A robot's cable bundle rises through the middle of its turning first axis. It must be held low in the base, so that a long free stretch shares the twist of ±170°.

Datum: the axis, where it passes the underside of the base's deck. x points ahead, y left; heights count downward.

- Fixing: two M5 threads in the deck at x = ±15, y = 56. The machined face round them covers x ±32, y 2 to 72, less the 60 mm hole in the deck through which the bundle rises on the axis.
- The bundle is held by a bought clip with one M5 screw. For the bundle to lie on the axis, the clip's seat must be the plane y = 9, and its screw must be at x = 16, 125 mm down.
- A motor's case stands at x = -48 and beyond. Its power socket reaches to x = -19 at y = -22 to 4.5, 111 to 137 mm down, and takes its plug from above. Its encoder socket reaches to x = -23 at y = 29 to 47, from 139 mm down, and takes its plug from above too.
- The bundle pulls sideways with up to 50 N.
- Dry, inside the base, 10 to 40 °C.
- Quantity: 3,000 a year.

The clip's seat is upright and the deck is level, so one right-angle bend joins them. Laser-cut sheet does that with no tooling of its own.

The leg hangs 136 mm down with its outer face at y = 9, and the foot runs 56 mm away from the axis to the two threads. Both are 50 mm wide, x ±25, which clears the motor's case by 23 mm. The motor's power socket reaches in front of the leg, 4.5 mm from its outer face; the pull can close that gap by about 2 mm, so the two don't touch.

The pull of 50 N acts 125 mm below the deck. In 3 mm sheet the bend sees about 50 x 125 / (50 x 3² / 6) = 83 MPa, below the yield of DC01, and the leg's bending moves the clip by about 1.4 mm. The foot bends too, which makes that about 2 mm where the pull presses it into the deck's hole, and up to about 3 mm where the pull bends it off the deck. In 2 mm sheet that would be 188 MPa, which soft sheet may not bear.

The bend has a 3 mm inside radius, equal to the sheet, so it doesn't crack. All three holes are 5.5 mm, for M5. Zinc keeps the steel from rusting.

The part in build123d (millimetres):

```python
"""Base bracket. It holds the harness near the floor, so that 0.4 m of it lies on the J1 axis.

It is drawn upside down, from the line where the leg's outer face meets the deck: x is the brief's y less 9, y is the brief's x, and z counts down from the deck.
"""

import math
from collections import namedtuple
from build123d import *

Flat = namedtuple("Flat", "place length width stock")  # a machined face, and the metal that stood on it
Seat = namedtuple("Seat", "place steps lead", defaults=(0.5,))  # a bore in steps of (diameter, depth), with a lead-in
Spigot = namedtuple("Spigot", "place d outer height lead", defaults=(0.5,))  # a pilot that is left standing below its place
Pocket = namedtuple("Pocket", "place length width radius depth")
Holes = namedtuple("Holes", "places d depth kind head pitch", defaults=("through", None, None))  # head: (diameter, height) cleared above
WAYS = {"+x": Rot(0, 90, 90), "-x": Rot(0, -90, -90), "+y": Rot(-90, 0, 0), "-y": Rot(90, 0, 0), "+z": Rot(0, 0, 0), "-z": Rot(180, 0, 0)}


def at(way, x=0, y=0, z=0):
    """A place that looks along an axis. Its own x is the part's x, or lies along y on the faces that look along x."""
    return Pos(x, y, z) * WAYS[way]


def spots(way, *points):
    return [at(way, *p) for p in points]


CLEAR = {3: 3.4, 4: 4.5, 5: 5.5, 6: 6.6, 8: 9, 10: 11, 12: 13.5, 16: 18}
COARSE, FINE = {3: 0.5, 4: 0.7, 5: 0.8, 6: 1, 8: 1.25, 10: 1.5, 12: 1.75}, {10: 1, 12: 1, 16: 1.5, 32: 1.5}  # pitches of screws, and of plugs and fittings
PITCH = COARSE | FINE  # as the shop taps them, unless a hole names its pitch
BRACKET_SHEET, BRACKET_WIDTH, BRACKET_FOOT, BRACKET_LEG, LONG_LEG = 3, 50, 56, 86, 136
BRACKET_HOLES = spots("+z", (47, -15, BRACKET_SHEET), (47, 15, BRACKET_SHEET))
BRACKET_CLIP, TOOL_CLIP, BASE_CLIP = (at("-x", 0, y, leg - 11) * Rot(0, 0, turn) for y, leg, turn in ((-18, BRACKET_LEG, 90), (19, BRACKET_LEG - 30, -90), (16, LONG_LEG, -90)))


def oblong(x0, x1, y0, y1):
    return [(x0, y0), (x1, y0), (x1, y1), (x0, y1)]


def prism(place, corners, height, radius=0, taper=0, crown=0):
    """An outline with rounded corners, raised from a place with draft; crown rounds its top edge."""
    with BuildPart() as part:
        with BuildSketch() as outline:
            Polygon(*corners, align=None)
            if radius:
                fillet(outline.vertices(), radius)
        extrude(amount=height, dir=(0, 0, 1))
        if taper:
            draft([face for face in part.faces() if abs(face.normal_at().Z) < 0.5], Plane.XY, taper)
        if crown:
            fillet(part.edges().group_by(Axis.Z)[-1], crown)
    return place * part.part


def spun(*points):
    """A solid of revolution about z, from (radius, z) points."""
    with BuildPart() as part:
        with BuildSketch(Plane.XZ):
            Polygon(*[p for p, q in zip(points, points[1:] + points[:1]) if math.dist(p, q) > 1e-6], align=None)
        revolve(axis=Axis.Z)
    return part.part


def tap_pitch(holes):
    return holes.pitch or PITCH[holes.d]


def pilot_depth(holes):
    """How deep the drill goes at its full diameter before a blind thread is tapped or a blind hole reamed."""
    return holes.depth + (2 * tap_pitch(holes) if holes.kind == "tap" else 1)


def pilot_size(holes):
    return round((holes.d - tap_pitch(holes)) * 10 + 0.01) / 10 if "tap" in holes.kind else round(holes.d - 0.2, 1)


def cutter(cut):
    """What a machined feature takes away, about its own place."""
    if isinstance(cut, Flat):
        return prism(Pos(), oblong(-cut.length / 2, cut.length / 2, -cut.width / 2, cut.width / 2), cut.stock + 1, 10)
    if isinstance(cut, Pocket):
        with BuildPart() as pocket:
            with BuildSketch():
                SlotOverall(cut.width, cut.length, rotation=90) if cut.length == 2 * cut.radius else RectangleRounded(cut.length, cut.width, cut.radius)
            extrude(amount=-cut.depth)
        return pocket.part
    if isinstance(cut, Spigot):
        return spun((cut.d / 2 - cut.lead - 0.5, 0.5), (cut.d / 2, -cut.lead), (cut.d / 2, -cut.height), (cut.outer / 2, -cut.height), (cut.outer / 2, 0.5))
    if isinstance(cut, Seat):
        points, top = [(0, 0.5), (cut.steps[0][0] / 2 + cut.lead, 0.5), (cut.steps[0][0] / 2 + cut.lead, 0)], -cut.lead
        for d, depth in cut.steps:
            points, top = points + [(d / 2, top), (d / 2, -depth)], -depth
        return spun(*points, (0, top))
    d, height = cut.head or (cut.d, 0)
    points = [(0, height + 0.5), (d / 2, height + 0.5), (d / 2, 0), (cut.d / 2, 0)]
    if cut.kind in ("tap", "ream"):
        r, deep = pilot_size(cut) / 2, pilot_depth(cut)
        return spun(*points, (cut.d / 2, -cut.depth), (r, -cut.depth), (r, -deep), (0, -deep - r * math.tan(math.radians(20))))
    depth = cut.depth + 0.5 * (cut.kind != "flat")
    return spun(*points, (cut.d / 2, -depth), (0, -depth))


def machine(cuts):
    """Cuts a table of features, in its order, from the part that is being built."""
    for cut in cuts.values():
        tool = cutter(cut)
        with Locations(*(cut.places if isinstance(cut, Holes) else [cut.place])):
            add(tool, mode=Mode.SUBTRACT)


BRACKET_CUTS, BASE_BRACKET_CUTS = ({"clip holes": Holes(places, CLEAR[5], BRACKET_SHEET)} for places in ([BRACKET_CLIP, TOOL_CLIP], [BASE_CLIP]))
leg = LONG_LEG
cuts = BASE_BRACKET_CUTS

t = BRACKET_SHEET
with BuildPart() as bracket:
    with BuildSketch(Plane.XZ) as side:
        Polygon((0, 0), (BRACKET_FOOT, 0), (BRACKET_FOOT, t), (t, t), (t, leg), (0, leg), align=None)
        fillet(side.vertices().sort_by_distance((t, t))[0], t)
        fillet(side.vertices().sort_by_distance((0, 0))[0], 2 * t)
    extrude(amount=BRACKET_WIDTH / 2, both=True)
    with Locations(*BRACKET_HOLES):
        Hole(CLEAR[5] / 2)
    machine(cuts)

result = bracket.part
```
